- Holds the hollow shaft and direct motor that turn a rotary evaporator's flask, and covers them.
- Datum: where shaft axis and tilt axis cross; x along the shaft toward the flask, y square to both, z toward the user.
- Mounting plate: 124 mm across, at z -86.65, with M4 clearance holes at x ±47, y ±29.
- Flask side: ball bearing, 42 outside, at x 20 to 27; it must not creep toward the flask. A 55.5 mm hand nut has its back at x 31.5, with about 2.5 mm to take up before it meets the housing.
- Other side: motor barrel with a 66 mm spigot and a 90 mm flange, 2 thick, outer face at x -28.5; three M3 screws on radius 41.5, 120 degrees apart, one of them toward -y. It holds the second bearing, centred at x -34.5.
- Shaft lock: a 10 mm guide at x 10, pointing to -y, from 26 to 58 mm off the axis, pressed in.
- Load: flask, 7 N at x 225. The barrel also carries the condenser and a full receiver, about 20 N, which bend it toward -y with about 2.7 N m at its flange.
- Wiped with ethanol. 3,000 a year.

Two bearings in separate parts stay in line only if their seats are bored together. A single A380 casting allows that, and 3,000 a year pay for a die with two slides. It is powder coated.

At the rear the housing is a 124 mm drum that matches the plate. Farther forward two flats cut it to 57 mm, short enough for the hand nut. It ends 48 mm ahead of the shaft, just beyond the 90.4 mm recess for the barrel's flange.

The drum's wall is 3 mm. The flats are thicker because they hold the seats. On the flask side 6.5 mm gives about 5 mm of bearing seat and a 1.5 mm lip, which stops the bearing. It carries 7 x 259.5 / 58 = 31 N. On the other side 6 mm leaves about 4 mm of M3 thread under the recess. The glass on the barrel tips its flange about the rim, 65.75 mm from the two far screws, and pulls each with 2700 / (2 x 65.75) = 21 N. Such a thread in A380 holds well over 1,000 N.

A pad at the wall and a rib nearer the shaft support the lock guide in two places. The back is open, so the main core pulls out there, with 1 to 1.5 degrees of draft. Four bosses take the M4 screws.

The model, in CadQuery:

```python
"""Drive housing."""

from math import cos, radians, sin, tan
import cadquery as cq

THICK = 6.35


def polar(r, angle):
    return r * cos(radians(angle)), r * sin(radians(angle))


def corners(x, y):
    return [(-x, -y), (x, -y), (x, y), (-x, y)]


CAST_WALL = 3
COLUMN_FRONT = 100
FLANGE_T = 5
PIVOT_RIM = 2
DRIVE_D, DRIVE_FRONT, DRIVE_FLAT, DRIVE_DRAFT, DRIVE_WALLS = 124, 48, 28.5, 1.3, (CAST_WALL, 6, 6.5)  # drum, left and right wall
DRIVE_BACK = COLUMN_FRONT - FLANGE_T - PIVOT_RIM - THICK
DRIVE_SCREWS, BARREL_SCREWS = corners(47, 29), [polar(41.5, a) for a in (0, 120, 240)]
BARREL_D, BARREL_RIM, BARREL_SEAT, BEARING_D, BEARING_W, BEARING_LIP, BEARINGS = 66, 90, -26.5, 42, 7, 38, (-38, 20)
LOCK_S = 10
GUIDE_D = 10

HEAD = cq.Plane(origin=(0, 0, 0), xDir=(0, -1, 0), normal=(1, 0, 0))  # z along the barrel's axis


def turned(profile):
    """A solid of revolution about Z from its (r, z) profile."""
    return cq.Workplane("XZ").polyline(profile).close().revolve(360, (0, 0, 0), (0, 1, 0))


def drafted(origin, x_dir, x0, x1, y0, y1, radius, depth, draft):
    """A rounded block that goes down from its origin and narrows by its draft; seen from below, y is left of x_dir."""
    face = (
        cq.Sketch()
        .push([((x0 + x1) / 2, (y0 + y1) / 2)])
        .rect(x1 - x0, y1 - y0)
        .reset()
        .vertices()
        .fillet(radius)
    )
    plane = cq.Plane(origin=origin, xDir=x_dir, normal=(0, 0, -1))
    return cq.Workplane(plane).placeSketch(face).extrude(depth, taper=draft)


def bore(d, z0, z1, at=((0, 0),)):
    """Round cutters along the barrel's axis."""
    return cq.Workplane(HEAD).workplane(offset=z0).pushPoints(list(at)).circle(d / 2).extrude(z1 - z0)


TAP_DRILL, TAP_RUNOUT = {3: 2.5, 4: 3.3, 5: 4.2}, 2.5


def drive_body(wall=0, left=0, right=0):
    """A drum with two flats; x lies along the drive's axis and z toward the user."""
    lean = DRIVE_FRONT * tan(radians(1))

    def side(t):
        return [
            (DRIVE_FLAT - t - lean, DRIVE_FRONT),
            (DRIVE_FLAT - t + lean, -DRIVE_FRONT - wall + t / 2),
            (70, -68 - wall),
            (70, -DRIVE_BACK),
        ]

    r, top = DRIVE_D / 2 - wall, DRIVE_FRONT - wall
    r_top = r - (top + DRIVE_BACK) * tan(radians(DRIVE_DRAFT))
    drum = turned([(0, -DRIVE_BACK), (r, -DRIVE_BACK), (r_top, top), (0, top)])
    flats = (
        cq.Workplane("XZ")
        .polyline(side(right) + [(-x, z) for x, z in reversed(side(left))])
        .close()
        .extrude(70, both=True)
        .edges(cq.selectors.BoxSelector((-40, -1, -60), (40, 1, 0)))
        .fillet(3)
    )
    return drum.intersect(flats).edges(">Z").fillet(1.5)


room = drive_body(*DRIVE_WALLS)
for x, y in DRIVE_SCREWS:
    room = room.cut(drafted((x, y, -50), (x, y, 0), -5, 12, -5, 5, 4, DRIVE_BACK - 50, 1.5))
# pad and rib for the lock guide
room = room.cut(drafted((0, 0, DRIVE_FRONT), (1, 0, 0), LOCK_S - 9, LOCK_S + 9, 52, 65, 2, DRIVE_FRONT + 9, 1))
room = room.cut(drafted((0, 0, DRIVE_FRONT), (1, 0, 0), LOCK_S - 9, 25, 35, 40, 1.5, DRIVE_FRONT + 9, 1))

# shallow groove along the drum's +y side
seam = (
    cq.Workplane("XY", origin=(0, DRIVE_D / 2, -DRIVE_BACK))
    .transformed(rotate=(DRIVE_DRAFT, 0, 0))
    .workplane(offset=-1)
    .polyline([(0.3, -0.6), (0.9, 0.6), (-0.9, 0.6), (-0.3, -0.6)])
    .close()
    .extrude(DRIVE_BACK + DRIVE_FRONT + 2)
)

housing = (
    drive_body()
    .cut(room)
    .cut(seam)
    .cut(bore(BARREL_RIM + 0.4, -30, BARREL_SEAT))
    .cut(bore(BARREL_D, -30, -20))
    .cut(bore(BEARING_D, 20, BEARINGS[1] + BEARING_W))
    .cut(bore(BEARING_LIP, 20, 30))
    .cut(bore(3, -30, -20, BARREL_SCREWS))
    .cut(cq.Workplane("XZ", origin=(LOCK_S, -30, 0)).circle(GUIDE_D / 2).extrude(32))
)

# Blind M4 threads from the back, with the tap drill's run-out
core = TAP_DRILL[4] / 2
thread = turned([(0, 0), (2, 0), (2, 8), (core, 8), (core, 8 + TAP_RUNOUT), (0, 8 + TAP_RUNOUT + 0.6 * core)])
for x, y in DRIVE_SCREWS:
    housing = housing.cut(thread.translate((x, y, -DRIVE_BACK)))

result = housing
```
